In our swashplate pump, a retainer plate holds nine slippers against the tilting swashplate. This part presses on the retainer and lets it tilt. We build 3,000 pumps a year, with one in each.

All positions are along the shaft from the swashplate's pivot:
- Retainer: a concave spherical seat of 20 mm radius, centred on the pivot. It lies 4.7 to 7.5 mm ahead of the pivot, measured square to the retainer, which tilts from 0 to 17.5°.
- Shaft: a spline of 17 teeth, 16/32 pitch, 30°, 28.2 mm over the tips. The part turns with it at 3,000 rpm and must slide along it.
- Push pins: three of 3 mm, evenly spaced at 17.3 mm radius. Together they push forward with 450 N, and their ends stand 2 mm behind the pivot.
- Barrel: its 34 mm neck surrounds the shaft and reaches 6 mm ahead of the pivot. Its 41 mm hub starts 3 mm behind the pivot.
- Swashplate: its face lies 11 mm ahead of the pivot, measured square to it, and tilts with the retainer. The shaft's hole through it is 38.9 mm across at the face and widens forward.

It runs in mineral oil at up to 80 °C.

The retainer rocks on this part once a turn under 450 N, so the part is a ball, 39.97 mm across for a 40 mm seat. I turn it from case-hardening steel, broach the spline, harden it and grind the ball. The hard skin serves both the rubbing seat and the small ends of the pins.

The ball runs from 13 mm ahead of the pivot to 2 mm behind it. At 17.5° the retainer's seat sweeps from 12.7 mm ahead to 1.4 mm behind, so it never runs off an edge. The ball's front end stands in the swashplate's hole. It is 33.4 mm across at the swashplate's face, so it clears the hole by over 2.5 mm all round.

The barrel's neck needs the space inside. A 34.5 mm pocket, 9 mm deep, takes it with 0.25 mm all round and 1 mm at the end. That leaves 6 mm of spline, which is enough because it transmits no pumping torque. It carries the ball round and takes the sideways push of the tilted retainer, 450 N × tan 17.5° = 142 N. That push acts at the pivot, 10 mm behind the spline's middle, so it also tips the ball with 1.4 N m. If the spline holds this alone, its rear and front halves bear on opposite sides, 3 mm apart, with about 540 N and 400 N. Even with each half on a single flank, 3 mm long and 1.4 mm high, that makes at most about 130 MPa, well below the yield strength of a heat-treated steel shaft.

The pocket's wall thins to about 1.5 mm at its floor. That is still 166 mm² of ring, so the pins' 450 N make only about 3 MPa on average. The pocket's edge leaves the outer half of each pin's end bearing.

The model, in FreeCAD:

```python
"""Ball guide."""

import FreeCAD as App
import Part
from FreeCAD import Vector
from math import acos, cos, degrees, pi, radians, sin, tan


def polar(radius, angle):
    return Vector(radius * cos(radians(angle)), radius * sin(radians(angle)), 0)


MODULE = 25.4 / 16
BARREL_SPLINE = (17, 24.6, 28.2)
SPLINE_PLAY = 0.15
FIT = 0.03
PIVOT_Z = 64
GUIDE_R, GUIDE_FRONT, GUIDE_BACK = 20, -13, 2
NECK_D, NECK_Z = 34, 58  # the barrel's neck; NECK_Z and PIVOT_Z count from the pump's mounting face


def round_bar(d, z0, z1):
    return Part.makeCylinder(d / 2, z1 - z0, Vector(0, 0, z0))


def spline_points(spline, inner=False, steps=2):
    """Points from root to tip of each involute flank, all round; a hub has play on flanks and diameters."""
    teeth, root, tip = spline
    pitch, play = MODULE * teeth, SPLINE_PLAY if inner else 0
    low, high = (pitch - MODULE, tip + 0.4) if inner else (root, tip)
    sizes = [low + (high - low) * k / steps for k in range(steps + 1)]

    def half(d):
        pressure = acos(min(pitch * cos(pi / 6) / d, 1))
        return degrees((pi / 2 + play / MODULE) / teeth + tan(pi / 6) - pi / 6 - tan(pressure) + pressure)
    return [[polar(d / 2, (k + 0.5) * 360 / teeth + side * half(d)) for d in sizes[::-side]] for k in range(teeth) for side in (-1, 1)]


def spline_section(spline, inner=False):
    flanks = spline_points(spline, inner)
    edges = []
    for flank, following in zip(flanks, flanks[1:] + flanks[:1]):
        start, end = flank[-1], following[0]
        middle = (start + end).normalize() * start.Length
        edges.append(Part.Arc(*flank).toShape())
        edges.append(Part.Arc(start, middle, end).toShape())
    return Part.Face(Part.Wire(edges))


ball = GUIDE_R - FIT / 2
guide = Part.makeSphere(ball).common(round_bar(2 * GUIDE_R, GUIDE_FRONT, GUIDE_BACK))
section = spline_section(BARREL_SPLINE, True).translated(Vector(0, 0, -GUIDE_R))
guide = guide.cut(section.extrude(Vector(0, 0, 2 * GUIDE_R)))
guide = guide.cut(round_bar(NECK_D + 0.5, NECK_Z - PIVOT_Z - 1, GUIDE_BACK))

result = guide
Part.show(result)
```
